Four gas ports of a wafer box must shut by themselves when the nitrogen stops, and open at a small part of the nitrogen's pressure, which is 30 mbar at the two inlets and 10 mbar at the two outlets; each passes up to 50 l/min. The valve sits in a cage on a flat disc 1.5 mm thick, which has a 2.4 mm hole in its middle and five 2.8 mm gas holes centred 3.9 mm from the axis, inside a bore 14.4 mm across with 6.5 mm free on both sides of the disc. Two ports need it on top of the disc and two underneath, 120,000 valves a year, in nitrogen and in washing at 60 °C.

An umbrella valve shuts as moulded, while a duckbill would need a slit cut with a knife. It is pressed in FKM, parted at the top edge of the skirt and so away from the sealing rim.

- **Skirt:** 13.2 mm across, which leaves 0.6 mm to the bore for the gas, and only 0.5 mm thick so that little pressure lifts it.
- **Rim:** it touches the disc from 6.3 mm radius outwards, 1 mm beyond the gas holes. As moulded it reaches 0.2 mm below the disc's face, so it is always pressed on. A skirt 0.8 mm thick would open at an estimated 7 mbar, most of the outlets' 10 mbar. This one needs (0.5/0.8)³ = 0.24 of that, about 1.7 mbar, still to be tested. That is a small part of the pressure at inlets and outlets alike.
- **Flow:** missed, and no change to the valve alone can cure it. At 50 l/min the cage's five gas holes, 31 mm² in all, take about 9 mbar, and the gap round the skirt, 26 mm², at least 6 mbar more; the outlets have 10 mbar. The cure is a wider cage, port and vents with a wider valve, all changed together. That is the lead engineer's choice, to be made before any of their moulds is cut; until then the valve is drawn for the 14.4 mm bore. The cage would need a 20 mm bore and five 4.5 mm holes centred 5.1 mm from the axis, and the valve a skirt 17.2 mm across, still 0.5 mm thick, which should open at about 0.6 mbar. The holes, 80 mm², then take about 1.4 mbar, the rim, lifted 0.8 mm off the disc, about 4.6 mbar, and the gap round the skirt, 82 mm², at least 0.6 mbar: some 6.6 mbar in all, to be tested. The port must grow by the same 5.6 mm as the bore, to 33.2 mm at its flange, which still passes the base plate's 34 mm opening, and its 6 mm mouth to 12 mm, which takes about 0.7 mbar. The three 4.2 mm vents over each outlet alone take about 4 mbar, and must grow to 7 mm, centred 5 mm from the port's axis, which leaves them about 0.5 mbar. That leaves some 2 mbar for the outlet's filter, whose loss at 50 l/min must be measured before the port is redrawn.
- **Either way up:** the valve weighs about 0.22 g. Over 125 mm² that shifts the opening pressure of 1.7 mbar by about 0.17 mbar. It still shuts when it hangs underneath, so one part serves all four ports. The wider valve, about 0.31 g over 216 mm², would shift its 0.6 mbar by about 0.14 mbar and still shut too.
- **Stem:** 2.8 mm in a 2.4 mm hole, which seals it. A tapered bulb, 3.6 mm across, holds it. With a bare point only 0.9 mm would enter the 1.5 mm disc before it jams, which leaves nothing to grip. So the bulb runs out into a tail 2 mm thick and 3.5 mm long. The tail and 0.5 mm of the bulb enter freely, and 3.5 + 0.5 − 1.5 = 2.5 mm comes out beyond the disc to pull on. Once fitted, the tail ends 6 mm beyond the disc, within the 6.5 mm that is free there.

The part in build123d (millimetres):

```python
"""Check valve."""

from functools import cache
from build123d import *

SEAT_T = 1.5
VALVE_D = 13.2
VALVE_T = 0.5
VALVE_TOP = 0.8
STEM_D = 2.4
TAIL_D, TAIL_L = 2, 3.5  # to pull the bulb through the cage's hole
VALVE_PRESS = 0.2


def polygon(points):
    """A face; a third number rounds that corner."""
    with BuildSketch() as s:
        Polygon(*[at[:2] for at in points], align=None)
        for x, y, r in (at for at in points if len(at) == 3):
            fillet(s.vertices().sort_by_distance((x, y, 0))[0], r)
    return s.face()


def turned(points):
    """A section (r, z) revolved about Z."""
    with BuildPart() as p:
        with BuildSketch(Plane.XZ):
            add(polygon(points))
        revolve(axis=Axis.Z)
    return p.part


@cache
def make_check_valve():
    """An umbrella of 65 Shore A whose rim presses on the cage's seat; some 1.7 mbar from its stem's side lift it."""
    # A duckbill would need a knife slit; this valve shuts as moulded
    r, stem, under = VALVE_D / 2, STEM_D / 2 + 0.2, VALVE_TOP - VALVE_T
    tail = [(0, -SEAT_T - 2.5 - TAIL_L), (TAIL_D / 2, -SEAT_T - 2.5 - TAIL_L)]
    bulb = [*tail, (TAIL_D / 2, -SEAT_T - 2.5), (stem + 0.4, -SEAT_T - 0.5), (stem + 0.4, -SEAT_T), (stem, -SEAT_T), (stem, 0)]
    skirt = [(stem + 0.3, 0), (stem + 0.3, under), (r - 0.8, under), (r - 0.3, -VALVE_PRESS), (r, -VALVE_PRESS), (r, VALVE_TOP), (stem + 0.3, VALVE_TOP), (0, 1.6)]
    return turned(bulb + skirt)


result = make_check_valve()
```
